A long rail is wanted for one side of a strip lane, to tie the lane's four bulkheads together and carry the guides that steer the strip's edge; 120 are needed a year. The bulkheads are 30 mm thick and stand at x = -710, -358, 358 and 1088 mm from the machine's middle, each with a step 12 mm wide and an upright flank above it. Taking the step as z = 0, the strip's tables have their top at z = 28 and run from x = -825 to 1185, the guides sit at z = 29 with their middles at x = -430 and 1142, and a gripper passes 1 mm inside the flanks; the next lane's half of the machine begins 6 mm outside the step, and loads are light.

The rail must be straight, smooth inside and level on top. I mill it from 6061 flat bar and anodise it.

Its section is 12 x 29 mm. The width fills the step, and the height puts the guides 1 mm above the table, so that the strip slides under them with its edge kept down. Over the longest bay, 730 mm between bulkheads, such a bar sags only about 0.02 mm under its own weight (5 x 0.0092 x 730⁴/(384 x 69,000 x 24,400)).

One M6 screw at each bulkhead goes in from outside. Its 6 mm head is sunk 6.5 mm, because two lanes' rails face each other across only 12 mm, and standing heads would meet there.

The top has a pair of M4 threads, 56 mm apart, for each guide, and one more pair near x = 1080. Past the table's end the rail runs on for 30 mm as a nose 16 mm high.

The part in build123d (millimetres):

```python
"""Near side rail. Heights count from the floor, so the bulkheads' step, z = 0 in the brief, lies at z = 872; y = 0 is the lane's middle line, and the rail's outside faces -y."""

from typing import NamedTuple
from build123d import *

RIGHT = (1, 0, 0)
BACK = (0, 1, 0)
FRONT = (0, -1, 0)
UP = (0, 0, 1)
PITCH = {3: 0.5, 4: 0.7, 5: 0.8, 6: 1, 8: 1.25, 10: 1.5, 16: 2, 20: 2.5, 30: 3.5}
CLEARANCE = {3: 3.4, 4: 4.5, 5: 5.5, 6: 6.6, 8: 9, 10: 11, 16: 17.5}
CAP_HEAD = {3: (5.5, 2.5), 4: (7, 3), 5: (8.5, 4), 6: (10, 5), 8: (13, 6), 10: (16, 8), 16: (24, 14)}  # across, key


class Screws(NamedTuple):
    """A set of like screws: the heads bear at seats and face out, grip is what they clamp, sink the counterbore's depth."""
    d: int
    length: int
    grip: float
    out: tuple
    seats: list
    sink: float = 0
    head: str = "Cap"


def about(half, middle=0):
    return (middle - half, middle + half)


def grid(xs, ys, zs):
    xs, ys, zs = (v if isinstance(v, (list, tuple)) else [v] for v in (xs, ys, zs))
    return [(x, y, z) for x in xs for y in ys for z in zs]


def repeated(screws, offsets):
    return screws._replace(seats=[tuple(Vector(p) + Vector(o)) for o in offsets for p in screws.seats])


LINE = 900  # height of the tables' top, on which the strip lies
LANE_HALF = 154
SIDE_RAIL_X, SIDE_RAIL_T, SIDE_RAIL_Z, NOSE_L, NOSE_H = (-825, 1215), 12, (872, LINE + 1), 30, 16
LANE_IN = LANE_HALF - SIDE_RAIL_T
TABLE_END = SIDE_RAIL_X[1] - NOSE_L
PLATFORM_X = 358
BULKHEADS_X = (-710, -PLATFORM_X, PLATFORM_X, 1088)
EDGE_GUIDE_L = 86
EDGE_GUIDE_T = 3
EDGE_GUIDES_X = (-430, TABLE_END - EDGE_GUIDE_L / 2)
SIDE_RAIL_SCREWS = Screws(6, 16, 5.5, FRONT, grid(0, -LANE_IN - 5.5, 882), 6.5)
EDGE_GUIDE_SCREWS = Screws(4, 10, EDGE_GUIDE_T, UP, grid(about(28), SIDE_RAIL_T / 2 - LANE_HALF, SIDE_RAIL_Z[1] + EDGE_GUIDE_T), head="Button")
SPARE_GUIDE_TAPS = EDGE_GUIDE_SCREWS._replace(seats=grid(about(10, 1080), *EDGE_GUIDE_SCREWS.seats[0][1:]))
CUT = Mode.SUBTRACT
LOW = (Align.CENTER, Align.CENTER, Align.MIN)


def boss(places, way, d, length, mode=Mode.ADD):
    with Locations(*[Plane(p, z_dir=way).location for p in places]):
        Cylinder(d / 2, length, align=LOW, mode=mode)


def drill(places, way, d, depth):
    boss(places, way, d, depth, CUT)


def outline(points):
    """A sketch through (u, v) or (u, v, corner radius)."""
    with BuildSketch() as shape:
        Polygon(*[p[:2] for p in points], align=None)
        for u, v, radius in (p for p in points if len(p) == 3 and p[2]):
            fillet(shape.vertices().sort_by_distance((u, v, 0))[0], radius)
    return shape.sketch


def prism(axis, span, sketch, mode=Mode.ADD):
    """Extrudes a sketch over a span of an axis. Its (u, v) are (y, z) along X, (x, z) along Y and (x, y) along Z."""
    plane, way = {"X": (Plane.YZ, RIGHT), "Y": (Plane.XZ, BACK), "Z": (Plane.XY, UP)}[axis]
    extrude(Pos(Vector(way) * min(span)) * (plane * sketch), abs(span[1] - span[0]), dir=way, mode=mode)


def under(screws, depth):
    return [tuple(Vector(p) - Vector(screws.out) * depth) for p in screws.seats]


def clear(*sets):
    """Clearance holes and counterbores for screws that pass through the part."""
    for s in sets:
        drill(under(s, s.grip), s.out, CLEARANCE[s.d], s.grip)
        if s.sink:
            drill(s.seats, s.out, CAP_HEAD[s.d][0] + 1, s.sink)


def tap(*sets):
    """Tapped holes: the thread runs 1.5 pitches past the screw's tip, and the core hole 2 more."""
    for s in sets:
        pitch, way = PITCH[s.d], -Vector(s.out)
        drill(under(s, s.grip), way, s.d, s.length - s.grip + 1.5 * pitch)
        drill(under(s, s.grip), way, round(s.d - pitch, 1), s.length - s.grip + 3.5 * pitch)


(start, tip), (low, high) = SIDE_RAIL_X, SIDE_RAIL_Z
with BuildPart() as rail:
    prism("Y", (-LANE_HALF, -LANE_IN), outline([(start, low), (tip, low, 2), (tip, low + NOSE_H, 13), (TABLE_END, low + NOSE_H, 8), (TABLE_END, high), (start, high)]))
    clear(repeated(SIDE_RAIL_SCREWS, grid(BULKHEADS_X, 0, 0)))
    tap(repeated(EDGE_GUIDE_SCREWS, grid(EDGE_GUIDES_X, 0, 0)), SPARE_GUIDE_TAPS)

result = rail.part
```
